A bench-top dispensing robot stands on a low, hollow base that holds its electrics. This part is the wall round the front and both sides of that base.

- The deck above it is 700 wide and 720 deep, with front corners of radius 18. Its underside lies 91 mm above the bench. The wall is flush with it.
- A floor plate, cut to fit inside, has its underside 10 mm above the bench. It stands on four feet.
- A separate panel, cut to fit between the sides, closes the rear. The electrics are drawn out there.
- The deck is in two pieces. A 2 mm strip under their seam butts against the inside of the wall, at the front and on the right.
- All these neighbours are welded to this part.
- It carries up to 90 kg from deck to floor plate.
- People grip its lower edge to lift the robot, and it gets knocked in vans. Dispensing fluid is wiped off it.
- 100 a year.

The wall has to carry weight, take knocks and be safe to grip. Weight hardly matters: 900 N on some 2100 mm of wall, 2 mm thick, is 0.2 MPa. Knocks decide, so I take 2 mm DC01 sheet, which also welds and bends well.

It is one strip, 81 mm high and about 2.1 m long before bending. Two bends of 18 mm outside radius follow the deck's corners. So there is no seam at the front for fluid to sit in, and no corner weld to dress. The rear stays open for the panel and the electrics.

Hands meet the lower edge and the two upright rear edges, so these are broken by 0.25 mm. A cutter can't follow them on the bent strip, so they are brushed by hand. The upper edge is welded under the deck and stays as cut. Powder coat goes on after welding.

A safe grip also needs room under the lower edge. Fingers are some 15 to 20 mm thick. With the brief's 10 mm they don't get under it unless the robot is tipped, and are crushed when it is set down. So I ask the designer of the feet for ones that hold this edge 25 mm above the bench, 15 mm more than in the brief, which leaves fingers at least 5 mm to spare. The added height should be metal, as thicker rubber would let the robot sway more. The deck's underside then lies 106 mm above the bench instead of 91, and all that stands on the deck rises with it. That includes the conveyor, so in a line the bench has to stand 15 mm lower. The wall is still 81 mm high, and the model below has the new heights.

The part in build123d (millimetres):

```python
"""Base skirt. z is measured from its lower edge, 25 mm above the bench, and y from its front."""

from build123d import *

EDGE_BREAK = 0.25  # of the cut edges that a hand meets, brushed by hand
WIDTH, DEPTH, CORNER_R = 700, 720, 18
SHEET = 2
FOOT_H = 25  # room for fingers under the lower edge
DECK_Z = 110
DECK_T = 4
UNDER_DECK = DECK_Z - DECK_T


def outline(plane, *corners):
    """A face through corners (u, v) or (u, v, radius)."""
    if sum(a[0] * b[1] - b[0] * a[1] for a, b in zip(corners, corners[1:] + corners[:1])) < 0:
        corners = corners[::-1]
    with BuildSketch(plane) as sketch:
        Polygon(*[c[:2] for c in corners], align=None)
        for u, v, *radius in corners:
            if radius:
                fillet(sketch.vertices().sort_by_distance((u, v, 0))[0], radius[0])
    return sketch.sketch


brushed = True

w, r, t = WIDTH / 2, CORNER_R, SHEET
with BuildPart() as skirt:
    extrude(outline(Plane.XY, (-w, DEPTH), (-w, 0, r), (w, 0, r), (w, DEPTH), (w - t, DEPTH), (w - t, t, r - t), (t - w, t, r - t), (t - w, DEPTH)), UNDER_DECK - FOOT_H)
    if brushed:
        chamfer(skirt.edges().group_by(Axis.Z)[0] + skirt.edges().filter_by(Axis.Z).group_by(Axis.Y)[-1], EDGE_BREAK)

result = skirt.part
```
